Ten rows of 15 mm meat dice lie in this tray while ten sticks are driven lengthwise through them, 24 mm above the deck and 24.5 mm apart. It drops between two end rails whose faces are 163 mm apart and over two round pegs on its centre line, 71 mm either side of its middle, with heads 8.5 mm across and 5 mm high; a fixture behind leaves 126 mm from the centre line, and a lid carrying pressing rows up to 18 mm wide lands on its top 33 mm above the deck, with up to 100 N from the cook's hand. It must lift out without tools for an 85 °C dishwasher, should be light, and is needed 1,000 times a year.

I mill the tray from an HDPE slab: it is food-safe, takes the dishwasher, and needs no large mould at 1,000 a year.

The groove floors lie 16.5 mm up, so a stick meets a 15 mm die at half its height. Grooves 20 mm wide clear the pressing rows and leave 4.5 mm walls. They run out at both ends, so sticks pass and water drains, and 5 mm corner radii are easy to wipe.

The body is 160 x 248 x 33 mm. Its length leaves 1.5 mm at each rail, and HDPE at 85 °C grows about 1.6 mm in all. A 9 mm slot along the underside drops over the pegs and fixes the lanes sideways while the length stays free; its edges are chamfered to find the heads. Two pockets 12.5 mm deep lighten the underside and leave 4 mm below the grooves.

The model, in FreeCAD:

```python
"""Tray."""

import FreeCAD as App
import Part
from FreeCAD import Vector

LANES, PITCH, STICK_Z = 10, 24.5, 24
LANE_YS = [PITCH * (i - (LANES - 1) / 2) for i in range(LANES)]
DIE = 15
TRAY_L = 160
TRAY_W = 248
TRAY_H = 33
TRAY_CORNER, GROOVE_W = 3, 20
GROOVE_FLOOR, GROOVE_R = STICK_Z - DIE / 2, 5
PEG_SLOT = 9
PEG_DEPTH = 7
PEG_LEAD = 1.5
HOLLOW_L, HOLLOW_W, HOLLOW_DEPTH, HOLLOW_R, HOLLOW_Y = 126, 106, 12.5, 10, 64  # two lighten the underside on either side of the pegs' slot
X, Z = Vector(1, 0, 0), Vector(0, 0, 1)


def rounded_box(length, width, height, corner, axis, radius):
    """A box with its edges along the axis rounded."""
    box = Part.makeBox(length, width, height, corner)
    edges = [e for e in box.Edges if abs(e.tangentAt(e.FirstParameter).dot(axis)) > 0.99]
    return box.makeFillet(radius, edges)


tray = rounded_box(TRAY_L, TRAY_W, TRAY_H, Vector(-TRAY_L / 2, -TRAY_W / 2, 0), Z, TRAY_CORNER)

grooves = [
    rounded_box(2 * TRAY_L, GROOVE_W, TRAY_H, Vector(-TRAY_L, y - GROOVE_W / 2, GROOVE_FLOOR), X, GROOVE_R)
    for y in LANE_YS
]

peg_profile = [
    (-PEG_SLOT / 2 - PEG_LEAD, 0),
    (PEG_SLOT / 2 + PEG_LEAD, 0),
    (PEG_SLOT / 2, PEG_LEAD),
    (PEG_SLOT / 2, PEG_DEPTH),
    (-PEG_SLOT / 2, PEG_DEPTH),
    (-PEG_SLOT / 2, PEG_LEAD),
]
peg_points = [Vector(-TRAY_L, y, z) for y, z in peg_profile]
peg_slot = Part.Face(Part.makePolygon(peg_points + peg_points[:1])).extrude(X * (2 * TRAY_L))

hollows = [
    rounded_box(HOLLOW_L, HOLLOW_W, HOLLOW_DEPTH, Vector(-HOLLOW_L / 2, y - HOLLOW_W / 2, 0), Z, HOLLOW_R)
    for y in (-HOLLOW_Y, HOLLOW_Y)
]

result = tray.cut(grooves + [peg_slot] + hollows)
Part.show(result)
```
